Two bundles of robot cable pass through a steel sleeve and twist half a turn each way as the robot swivels. The sleeve's ends are sharp enough to cut them.

Design a guard for these ends:
- it fits either end of the sleeve, whose bore is 73 mm;
- it leaves at least 65 mm clear for the cables;
- at the upper end the sleeve's face is only 75.5 mm across, and a seal's lip is slid over it during assembly, so nothing may stand out past that diameter;
- there is 10 mm of free height beyond the end face;
- it must stay put when cables rub on it, with grease about;
- each robot has two, so 3,000 are needed a year.

At 3,000 a year a small mould is justified, and PA6 is smooth and tough against cable jackets. One shape serves both ends.

A spigot 12 mm long goes into the bore. It starts at 72.2 mm and narrows to 71.7 mm, which is both draft for the mould and a lead-in, and in dry PA6 leaves a gap of 0.4 to 0.65 mm a side for adhesive. A lip 3 mm thick covers the bore's steel edge. Its outside is 74.5 mm at the sleeve's face and 74.3 mm at its end.

The bore is 68 mm at the back of the lip and opens by 1 mm toward both ends. The mould can therefore part at that plane and release both halves. The lip's inner edge is rounded 3 mm, so a cable that leans on it bends over a curve. The bore's other edge, inside the sleeve, stands 2 mm in from the steel, where the twisting cables can rub on it, so it is rounded 0.8 mm.

The outside leaves room for growth. PA6 grows by about 0.7% as it takes up moisture from the air, which is 0.5 mm here: a spigot of 72.9 mm would come to 73.4 mm in a 73 mm bore, and a lip of 75.5 mm to 76 mm, 0.5 mm over the limit. Grown, this spigot and lip are 72.7 mm and 75.0 mm, which leaves 0.3 mm for the mould's tolerance. The adhesive is a two-part epoxy paste, which fills a gap of up to 0.65 mm a side and withstands grease.

The liner must be glued in centred. If it were off by the whole 0.4 mm, the grown lip could stand out 0.15 mm past the steel. At the upper end the fitter sets it so that an even rim of steel, 0.5 mm wide, shows round the lip.

CAD program (build123d, mm):

```python
"""Sleeve liner."""

import math
from collections import namedtuple
from build123d import *

DRAFT = 1.5
SPIGOT_PLAY, LIP_PLAY = 0.4, 0.5  # off the radius, as PA6 grows by 0.7% in moist air
LEAD_IN = 0.5
PITCH = {3: 0.5, 4: 0.7, 5: 0.8, 6: 1, 8: 1.25, 10: 1.5, 12: 1.75, 16: 2, 20: 2.5}
SLEEVE_BORE = 73
SLEEVE_NOSE = 75.5
LINER_BORE, LINER_LIP, LINER_LENGTH = 68, 3, 12


def polar(r, degrees):
    return r * math.cos(math.radians(degrees)), r * math.sin(math.radians(degrees))


WAY = {"+X": (1, 0, 0), "-X": (-1, 0, 0), "+Y": (0, 1, 0), "-Y": (0, -1, 0), "+Z": (0, 0, 1), "-Z": (0, 0, -1)}


def at(x=0, y=0, z=0, way="+Z", ref=None):
    """A place whose own Z points along way, and whose own X along ref."""
    ref = ref or {"+X": "-Z", "-X": "+Z"}.get(way, "+X")
    return Plane((x, y, z), WAY[ref], WAY[way]).location


def bounded(bends):
    """The face inside a run of corners (one point) and arcs (three points), joined by straight lines."""
    edges = []
    for this, following in zip(bends, bends[1:] + bends[:1]):
        if len(this) == 3:
            edges.append(Edge.make_three_point_arc(*this))
        if (this[-1] - following[0]).length > 1e-6:
            edges.append(Edge.make_line(this[-1], following[0]))
    face = Face(Wire(edges))
    return face if face.normal_at().Z > 0 else bounded([bend[::-1] for bend in bends[::-1]])


def outline(*corners):
    """A polygon; a third number rounds that corner."""
    points, bends = [Vector(*c[:2]) for c in corners], []
    for k, (corner, p) in enumerate(zip(corners, points)):
        if len(corner) == 2:
            bends.append([p])
            continue
        a, b = (points[k - 1] - p).normalized(), (points[(k + 1) % len(points)] - p).normalized()
        half = math.acos(a.dot(b)) / 2
        run = corner[2] / math.tan(half)
        bends.append([p + a * run, p + (a + b).normalized() * corner[2] * (1 / math.sin(half) - 1), p + b * run])
    return bounded(bends)


def oblong(x0, x1, y0, y1, r):
    return outline((x0, y0, r), (x1, y0, r), (x1, y1, r), (x0, y1, r))


def centred(w, h, r):
    return oblong(-w / 2, w / 2, -h / 2, h / 2, r)


def belt(*wheels):
    """The outline that runs anticlockwise over circles (x, y, r); a negative radius is a hollow."""
    headings = []
    for (x0, y0, r0), (x1, y1, r1) in zip(wheels, wheels[1:] + wheels[:1]):
        headings.append(math.degrees(math.atan2(y1 - y0, x1 - x0) - math.acos((r0 - r1) / math.hypot(x1 - x0, y1 - y0))))
    bends = []
    for k, (x, y, r) in enumerate(wheels):
        sweep = (headings[k] - headings[k - 1]) % 360 - 360 * (r < 0)
        bends.append([Vector(x, y) + Vector(*polar(r, headings[k - 1] + sweep * f)) for f in (0, 0.5, 1)])
    return bounded(bends)


def slab(place, face, height, edge=0, draft=DRAFT):
    """An outline drawn out with draft, its far edge rounded; a negative height goes the other way."""
    with BuildPart() as part:
        extrude(face, abs(height), taper=draft)
        if edge:
            fillet(part.faces().sort_by(Axis.Z)[-1].edges(), edge)
    return place * (part.part if height > 0 else part.part.mirror(Plane.XY))


def spun(place, *profile):
    """A profile of (radius, height) corners revolved about the place's Z."""
    with BuildPart() as part:
        revolve(Plane.XZ * outline(*profile), Axis.Z)
    return place * part.part


def rod(place, d, z0, z1):
    return spun(place, (0, z0), (d / 2, z0), (d / 2, z1), (0, z1))


Flat = namedtuple("Flat", "places length width height")  # an open face
Groove = namedtuple("Groove", "places d height island", defaults=(0,))  # an undercut
Trough = namedtuple("Trough", "places length width height")  # a closed pocket, from its floor
Slot = namedtuple("Slot", "places key")  # a keyway in a shaft, from its floor
Drilled = namedtuple("Drilled", "places d depth")
Reamed = namedtuple("Reamed", "places d depth")
Tapped = namedtuple("Tapped", "places d depth pitch", defaults=(0,))
TROUGH_CORNER, REAM_RUN_OUT, TAP_RUN_OUT = 10.5, 2, 2  # the last in pitches


def cutter(cut):
    """The room that one feature takes."""
    here = Location()
    if isinstance(cut, Flat):
        return Solid.make_box(cut.length, cut.width, cut.height, Plane((-cut.length / 2, -cut.width / 2, 0)))
    if isinstance(cut, Trough):
        return slab(here, centred(cut.length, cut.width, TROUGH_CORNER), cut.height, draft=0)
    if isinstance(cut, Slot):
        return make_key(cut.key)
    r = cut.d / 2
    if isinstance(cut, Drilled):
        return rod(here, cut.d, -cut.depth, 0)
    if isinstance(cut, Reamed):
        return rod(here, cut.d, -cut.depth - REAM_RUN_OUT, 0)
    if isinstance(cut, Tapped):
        pitch = cut.pitch or PITCH[cut.d]
        floor = -cut.depth - TAP_RUN_OUT * pitch
        return spun(here, (0, 0), (r, 0), (r, -cut.depth), (r - pitch / 2, -cut.depth), (r - pitch / 2, floor), (0, floor))
    inner, h, c = cut.island / 2, cut.height, LEAD_IN
    if isinstance(cut, Groove) or not cut.fit:
        return spun(here, (inner, 0), (r, 0), (r, h), (inner, h))
    if inner:
        return spun(here, (inner, 0), (r, 0), (r, h), (inner - c, h), (inner, h - c))
    return spun(here, (0, 0), (r, 0), (r, h - c), (r + c, h), (0, h))


def machine(cuts):
    """Cuts the features out of the part that is being built."""
    if cuts:
        add([place * room for cut, room in zip(cuts, map(cutter, cuts)) for place in cut.places], mode=Mode.SUBTRACT)


LINER_PROFILE = [(SLEEVE_NOSE / 2 - LIP_PLAY - 0.1, -LINER_LIP), (SLEEVE_NOSE / 2 - LIP_PLAY, 0), (SLEEVE_BORE / 2 - SPIGOT_PLAY, 0), (SLEEVE_BORE / 2 - SPIGOT_PLAY - 0.25, LINER_LENGTH, 0.5),
                 (LINER_BORE / 2 + LEAD_IN, LINER_LENGTH, 0.8), (LINER_BORE / 2, 0), (LINER_BORE / 2 + LEAD_IN, -LINER_LIP, 3)]  # a bell mouth at each end of the sleeve


def make_key(key):
    reach = (key.length - key.width) / 2
    return slab(at(), belt((-reach, 0, key.width / 2), (reach, 0, key.width / 2)), key.height, draft=0)


profile = LINER_PROFILE
cuts = ()

with BuildPart() as part:
    with BuildSketch(Plane.XZ):
        add(outline(*profile))
    revolve(axis=Axis.Z)
    machine(cuts)

result = part.part
```
